- The tread of a driven wheel on an indoor robot that measures its path by counting wheel turns.
- Datum: the wheel's axis and the middle plane of its rim.
- Rim: aluminium, with a seat of 118 mm diameter between two lips of 121 mm. The lips' inner faces are 17 mm to each side of the middle plane.
- The axle runs 70 mm above the floor.
- Load: 182 N steady, 530 N when striking a step. Peak torque 12 N m.
- Floors: hard and dry, with sills of 10 mm. Grip matters more than wear.

Grip on hard, dry floors points to natural rubber, moulded to shape as one ring. The axle's height fixes the outside at 140 mm, measured on the rim.

The bore is 116 mm, so the tyre is stretched by 1.7 % over its 118 mm seat, and bonded there. Peak torque puts 12 / 0.059 = 203 N on the seat. Over its 12,600 mm² that is only 0.016 MPa in the bond.

The stretch also pushes the tread outward, for rubber keeps its volume. A tyre moulded to 140 mm grows on the rim to 2 × √(70² + 59² − 58²) = 141.7 mm. That is 1.7 mm too much, and puts the path measurement out by 1.2 %. So the outside (`MOULD_D`) is moulded to 138.3 mm, which gives 2 × √(69.15² + 59² − 58²) = 140 mm on the rim.

The tyre is 38 mm wide, 4 mm more than the gap between the lips. A rebate at each end lets it reach 2 mm over each lip. The rebates grow with the stretch too: moulded to 121.6 mm, they stand 1.3 mm off the lips. They are moulded to 119.7 mm, which gives 121.6 mm on the rim and a gap of 0.3 mm. The section is symmetric, so it can go on either way round.

The tread is crowned to a radius of 50 mm. It touches the floor near its middle plane, which keeps the distance between the two wheels' contacts steady for the path measurement. The shoulders are rounded to 7 mm.

The part in OpenSCAD (millimetres):

```openscad
// Tyre.

$fn = 360;

MOULD_D = 138.3;  // stretched on the rim, it grows to 140
TYRE_W = 38;
CROWN_R = 50;
SHOULDER_R = 7;
REBATE_D = 119.7;  // grows to 121.6, and so clears the lips
SEAT_Z = 17;
TYRE_BORE = 116;
TYRE_Z = TYRE_W / 2;

crown = MOULD_D / 2 - CROWN_R;

// the shoulders touch the crown at this angle
shoulder_a = asin((TYRE_Z - SHOULDER_R) / (CROWN_R - SHOULDER_R));
shoulder_x = crown + (CROWN_R - SHOULDER_R) * cos(shoulder_a);
shoulder_z = TYRE_Z - SHOULDER_R;
steps = 24;

function arc_point(x, z, r, a) = [x + r * cos(a), z + r * sin(a)];

module cut() {
    polygon(concat(
        // rebates for the lips
        [[TYRE_BORE / 2, -SEAT_Z], [REBATE_D / 2, -SEAT_Z], [REBATE_D / 2, -TYRE_Z]],
        [for (i = [0:steps])
            arc_point(shoulder_x, -shoulder_z, SHOULDER_R, -90 + (90 - shoulder_a) * i / steps)],
        [for (i = [1:steps - 1])
            arc_point(crown, 0, CROWN_R, shoulder_a * (2 * i / steps - 1))],
        [for (i = [0:steps])
            arc_point(shoulder_x, shoulder_z, SHOULDER_R, shoulder_a + (90 - shoulder_a) * i / steps)],
        [[REBATE_D / 2, TYRE_Z], [REBATE_D / 2, SEAT_Z], [TYRE_BORE / 2, SEAT_Z]]
    ));
}

module tyre() {
    rotate_extrude() cut();
}

tyre();
```
